This piece closes the inner side of a toy robot's left thigh and ties the thigh to its drive. y runs outward from the robot's middle; positions are from the hip axis, forward and up.

- Hip: 4 mm steel shaft. The gearbox's face is at y 16.6, a retaining clip at 24.7.
- Drive fork: steel plate, y 18.4 to 19.9, with a 7.45 mm hole on the hip and a 2.4 mm hole at (−2.6, −24). It brings up to 1.4 N m into this piece when the drive's clutch slips.
- Eccentric: 15 mm across, from y 17 outward. It runs between the fork's prongs, rocks the thigh through 24° and comes within 10 mm of the hip axis, 17° forward of straight up.
- Level stud: a 2.94 mm steel pin that runs from a link at y 19.3 through this piece into the gearbox. As the thigh rocks, it moves in an arc between (−10, 0.3) and (−9, 4.3).
- Thigh shell: rim at y 18.9, screw bosses 4.6 mm across at (4.5, −26) and (8, −9.5), ending at 22.5. It has a bearing of its own on the hip shaft, y 32 to 40.
- Knee, 40.5 below: the shin's 11 mm barrel comes out to 16.8. Next to it an idler, from y 17.1 (15.9 at its far end), reaches 13 mm back.
- The pelvis reaches 16.3 below the hip, out to y 16.8.
- Keep 6 mm from the robot's middle.

Build 150,000 a year.

The fork's torque decides this part. I give the cover a hip tube of 7.2 mm that passes through the fork's hole, a shallow bed that holds the fork's edges, and a screw boss at its tail. Over the 24 mm between tube and screw, 1.4 N m comes to 58 N, and the bed takes its share.

The same tube is the hip's inner bearing; the shell has the outer one. The tube runs from 16.7 to 24.6 mm, so gearbox and clip hold the leg sideways with about 0.2 mm of play.

It is moulded in ABS: a 1.6 mm plate with a hollow block on its inner side, which fills the thigh out to 7 mm from the robot's middle. The block's top is scooped in an arc below the pelvis, so the thigh can rock. The lower edge has a round notch, part of an 11.6 mm circle, for the shin's barrel, and the wall beside the idler is cut back to leave 0.9 mm. Two cups take the screws into the shell.

The part in FreeCAD (millimetres):

```python
"""Left thigh cover."""

import math
import FreeCAD as App
import Part
from FreeCAD import Vector

WALL = 1.6
DRAFT = math.tan(math.radians(0.7))
SCREW_D = 2.2
SCREW_L = 6.5
PILOT, CLEARANCE, WELL, BOSS, CUP = 1.6, 2.4, 4.6, 4.6, 7.2
GRIP, SPIGOT = 1.5, 0.8
THIGH = 40.5
CRANK = (0, 22)
THROW = 4.5
ECCENTRIC_D = 15
FORK_ANGLE, FORK_L, PRONG, FORK_Y = 17, 28.5, 3.4, (18.4, 19.9)
LEVEL = 10
IDLER_Y, IDLER_SEAT = (17.1, 19.1), 15.9
IDLER_ROOM = 0.9  # between idler and thigh cover, more than the end float of idler and shin together
HIP_SHAFT = (4, 80)
HIP_TUBE = 7.2
HIP_TUBE_END = 24.6
CASE_Y = 16.6


def spot(p, h):
    """The point p of the plane across the y axis, at h along it."""
    return Vector(p[0], h, p[1])


def polar(r, angle, about=(0, 0)):
    return about[0] + r * math.cos(math.radians(angle)), about[1] + r * math.sin(math.radians(angle))


def swung(p, angle, about=(0, 0)):
    return polar(math.hypot(p[0], p[1]), math.degrees(math.atan2(p[1], p[0])) + angle, about)


def rect(a0, a1, b0, b1, r=0):
    return [(a0, b0, r), (a1, b0, r), (a1, b1, r), (a0, b1, r)]


def paired(half):
    """An outline from its right half, given upward."""
    return half + [(-p[0], *p[1:]) for p in half[::-1] if p[0]]


def inset(outline, by):
    """The outline of corners (a, b, radius) moved inward."""
    count, corners = len(outline), [Vector(p[0], p[1], 0) for p in outline]
    hand = math.copysign(1, sum(corners[k - 1].cross(corners[k]).z for k in range(count)))
    inward = [Vector(0, 0, hand).cross(corners[(k + 1) % count] - corners[k]).normalize() for k in range(count)]
    moved = []
    for k, p in enumerate(outline):
        m, n = inward[k - 1], inward[k]
        turn, r = m.cross(n).z, p[2] if len(p) > 2 else 0
        if r:
            r = max(r - math.copysign(1, turn * hand) * by, 0.2)
        moved.append((p[0] + by * (n.y - m.y) / turn, p[1] + by * (m.x - n.x) / turn, r))
    return moved


def rim(outline, h):
    """The outline as a wire at h, its corners rounded."""
    corners, ends, edges = [spot(p, h) for p in outline], [], []
    for k, (p, c) in enumerate(zip(outline, corners)):
        a = (corners[k - 1] - c).normalize()
        b = (corners[(k + 1) % len(corners)] - c).normalize()
        half, r = a.getAngle(b) / 2, p[2] if len(p) > 2 else 0
        middle = c + (a + b).normalize() * (r / math.sin(half) - r)
        ends.append((c + a * (r / math.tan(half)), middle, c + b * (r / math.tan(half)), r))
    for k, (start, middle, end, r) in enumerate(ends):
        if r:
            edges.append(Part.Arc(start, middle, end).toShape())
        edges.append(Part.makeLine(end, ends[(k + 1) % len(ends)][0]))
    return Part.Wire(edges)


def prism(outline, *levels):
    """The outline lofted through levels (h, inset)."""
    return Part.makeLoft([rim(inset(outline, by), h) for h, by in levels], True, True)


def slab(outline, root, tip, by=0.0):
    """A rib, pad or pocket that has the outline at its root and narrows by the draft to its tip."""
    return prism(outline, (root, by), (tip, by + DRAFT * abs(tip - root)))


def plate(outline, h0, h1):
    return Part.Face(rim(outline, h0)).extrude(Vector(0, h1 - h0, 0))


def turned(p, *steps):
    """A round feature through steps (h, diameter)."""
    profile = [(steps[0][0], 0), *steps, (steps[-1][0], 0)]
    points = [spot((p[0], p[1] - d / 2), h) for h, d in profile]
    return Part.Face(Part.makePolygon(points + points[:1])).revolve(spot(p, 0), Vector(0, 1, 0), 360)


def post(p, root, tip, d):
    """A drafted boss or core pin, d across at its tip."""
    return turned(p, (root, d + 2 * DRAFT * abs(tip - root)), (tip, d))


def rod(p, h0, h1, d):
    return turned(p, (h0, d), (h1, d))


class Screw:
    """A tapping screw along the y axis: its head bears at seat, its shank points way, and it clamps grip of the near piece."""

    def __init__(self, p, seat, way, grip=GRIP):
        self.p, self.seat, self.way, self.joint = p, seat, way, seat + way * grip

    def cup(self, root):
        return post(self.p, root, self.joint + self.way * SPIGOT, CUP)

    def well(self, mouth):
        """The head's well, the clearance hole, and the socket that centres the boss."""
        wide, past = WELL + 2 * DRAFT * abs(self.seat - mouth), self.joint + self.way * (SPIGOT + 0.1)
        return turned(self.p, (mouth, wide), (self.seat, WELL), (self.seat, CLEARANCE), (self.joint, CLEARANCE), (self.joint, BOSS + 0.15), (past, BOSS + 0.5))

    def boss(self, root):
        return post(self.p, root, self.joint, BOSS)

    def pilot(self):
        end, wide = self.seat + self.way * (SCREW_L + 0.7), PILOT + 2 * DRAFT * SCREW_L
        return turned(self.p, (self.joint - self.way * 0.01, SCREW_D), (self.joint + self.way * 0.3, wide), (end, PILOT))


KNEE = (0, -THIGH)
LEG_IN = 7
THIGH_SEAM = 18.9
THIGH_SIDE = [(15, 12.8, 12), (-14, 12.8, 12), (-19.5, -29.5), (-3, -38.6), (3, -38.6), (12.3, -35.3)]
THIGH_BLOCK = [(13.3, -14.2, 0.6), (5.5, -18.8, 17), (-5.5, -18.8, 17), (-13, -14.4, 0.6), (-13, -33.1, 0.6), (-3, -38.6), (3, -38.6), (12.3, -35.3)]
KNEE_D = 11
THIGH_SCREWS = [Screw((4.5, -26), 21, 1), Screw((8, -9.5), 21, 1)]
FORK_SCREW = Screw((-2.6, -24), FORK_Y[1], -1, FORK_Y[1] - FORK_Y[0])
FORK_HALF, FORK_ROOT = ECCENTRIC_D / 2 + 0.12, CRANK[1] - THROW - ECCENTRIC_D / 2 - 0.4
PRONG_SIDE = [(5.8, 3, 3), (FORK_HALF + PRONG, 11.5, 6), (FORK_HALF + PRONG, FORK_L, 1.5), (FORK_HALF, FORK_L, 0.8), (FORK_HALF, FORK_ROOT, FORK_HALF - 0.1)]
FORK = [swung(p, -FORK_ANGLE) + p[2:] for p in paired(PRONG_SIDE)] + [(-5.8, 1, 3), (-5.8, -27.2, 2.8), (0.4, -27.2, 2.8), (0.6, -15, 6), (6.2, -2.4, 3)]


def make_thigh_cover_left():
    face, wide = THIGH_SEAM - WALL, FORK_HALF + 0.3
    level_way = swung((-LEVEL, 0), -13.5)
    cover = plate(THIGH_SIDE, face, THIGH_SEAM)
    cover = cover.fuse(slab(THIGH_BLOCK, face, LEG_IN, 0.02)).removeSplitter()
    hollow = slab(THIGH_BLOCK, THIGH_SEAM + 0.1, LEG_IN + WALL, WALL).cut(post(KNEE, 6, 20, KNEE_D + 3.4))
    cover = cover.cut(hollow).removeSplitter()

    # the fork's bed, and room for the eccentric
    bed = plate(inset(FORK[:3] + FORK[7:], -0.1), FORK_Y[0], 20)
    room = plate([swung(p, -FORK_ANGLE) + p[2:] for p in rect(-wide, wide, FORK_ROOT - 0.3, 30, wide - 0.1)], 15, 21)
    cover = cover.cut([bed, room]).removeSplitter()

    cover = cover.fuse([
        THIGH_SCREWS[0].cup(LEG_IN + 1),
        THIGH_SCREWS[1].cup(face + 1),
        post((0, 0), face + 0.5, HIP_TUBE_END, HIP_TUBE),
        FORK_SCREW.boss(LEG_IN + 1),
    ]).removeSplitter()
    # the hip's tube runs between the gearbox and the shaft's clip
    cover = cover.fuse(post((0, 0), face + 0.5, CASE_Y + 0.1, HIP_TUBE)).removeSplitter()

    cover = cover.cut([
        post(KNEE, 6, 20, KNEE_D + 0.6),
        plate([(0, -36), (-9, -31), (-21, -31), (-21, -45), (0, -45)], IDLER_Y[0] - IDLER_ROOM, 20),
    ]).removeSplitter()
    cover = cover.cut([
        plate(rect(-14, -6, -42, -32.6), IDLER_SEAT - IDLER_ROOM, 20),
        FORK_SCREW.pilot(),
    ]).removeSplitter()
    cover = cover.cut([
        THIGH_SCREWS[0].well(LEG_IN - 0.5),
        THIGH_SCREWS[1].well(face - 0.5),
        rod(level_way, 17, 20, 8),
    ]).removeSplitter()
    # the fork's bed opens into the level stud's way
    cover = cover.cut(plate(rect(-8, -4.2, -0.6, 4.2), FORK_Y[0], 20)).removeSplitter()
    bore = turned((0, 0), (CASE_Y, HIP_SHAFT[0] + 1.3), (CASE_Y + 0.6, HIP_SHAFT[0] + 0.1), (HIP_TUBE_END + 0.1, HIP_SHAFT[0] + 0.3))
    return cover.cut(bore).removeSplitter()


result = make_thigh_cover_left()
Part.show(result)
```
